This part joins a 3 kg camera head to the top of a lifting tube. Heights count from the tube's upper end. The tube is 30 mm outside and 24 mm inside, with a 5 mm cross hole 10 mm below its end. The head's base plate lies 10.5 mm above the end and has four M4 clearance holes on a 58 mm circle. Under it, two 2.4 mm leads come down through a hole on the axis, turn round and go up again through one 15 mm beside it. A cable gland 22 mm wide hangs from the plate, 47 mm off the axis. Lowered, the part comes down on a flat guide 23 mm below the tube's end. The drive pulls a sticking head down with 75 N; panning twists it with up to 0.4 N m. It must have no play. Ten a year, outdoors, under the head's cover.

Socket, seat and plate face must be true to one axis, so the flange is turned from 6061-T6 bar.

The socket is 30.2 mm wide and 23 mm deep. Above it a 24 mm lip stops the tube's end without narrowing its bore. A 5 mm pin through flange and tube carries pull and twist: 75 N over two sections of 19.6 mm² is 2 MPa. The socket's 0.2 mm of play would let the head rock, so an M5 set screw presses the tube to one side.

At the top the flange widens to 70 mm, which stays 1 mm clear of the gland, and is 7.5 mm thick for four M4 threads. A recess 43 mm wide and 8 mm deep under the plate gives the leads room to turn. The lower body is 50 mm across, so the pin's ends lie 5 mm below its surface.

The model, in FreeCAD:

```python
"""Head flange. The tube's upper end, from which the brief counts heights, is at z = 1397."""

import math

import FreeCAD as App
import Part
from FreeCAD import Vector

UP = Vector(0, 0, 1)
LEFT = Vector(1, 0, 0)
FRONT = Vector(0, -1, 0)
PLATE = 4.76
WALL = 3  # the head's plastic cover
TUBE_D = 30
TUBE_Z = (594, 1397)
BUSH_Z = (1324, 1374)
CROWN_Z = (1377, 1460)
PAN_TOP, SPACER_H = CROWN_Z[1] - WALL, 40
PAN_LOW = PAN_TOP - PLATE
HEAD_TOP = PAN_LOW - SPACER_H
HEAD_LOW = HEAD_TOP - PLATE


def ring(diameter, count, z, start=0):
    angles = [math.radians(start + 360 * k / count) for k in range(count)]
    return [(Vector(diameter / 2 * math.cos(a), diameter / 2 * math.sin(a), z), UP) for a in angles]


HEAD_PIN, HEAD_SET_SCREW = [(Vector(20, 0, 1387), LEFT)], [(Vector(0, -TUBE_D / 2 - 8, 1380), FRONT)]
HEAD_SCREWS = ring(58, 4, HEAD_TOP, 45)


def bore(shape, diameter, z0, z1, at):
    for point, way in at:
        shape = shape.cut(Part.makeCylinder(diameter / 2, z1 - z0, point + way * z0, way))
    return shape


def turned(profile):
    """Revolves corners (radius, z) about z."""
    points = [Vector(r, 0, z) for r, z in profile]
    face = Part.Face(Part.makePolygon(points + points[:1]))
    return face.revolve(Vector(0, 0, 0), UP, 360)


TUBE_SEAT = TUBE_D + 0.2
HEAD_OUTSIDE = [(24.5, BUSH_Z[1]), (25, BUSH_Z[1] + 0.5), (25, TUBE_Z[1] + 3), (35, TUBE_Z[1] + 3), (35, HEAD_LOW)]
HEAD_INSIDE = [(21.5, HEAD_LOW), (21.5, TUBE_Z[1] + 2.5), (12, TUBE_Z[1] + 2.5), (12, TUBE_Z[1]), (TUBE_SEAT / 2, TUBE_Z[1]), (TUBE_SEAT / 2, BUSH_Z[1] + 0.6), (TUBE_SEAT / 2 + 0.6, BUSH_Z[1])]

part = turned(HEAD_OUTSIDE + HEAD_INSIDE)
part = bore(part, 4, -14, 0, HEAD_SCREWS)
part = bore(part, 4.98, -46, 6, HEAD_PIN)
part = bore(part, 5, -10, 3, HEAD_SET_SCREW)  # takes up the socket's play

result = part
Part.show(result)
```
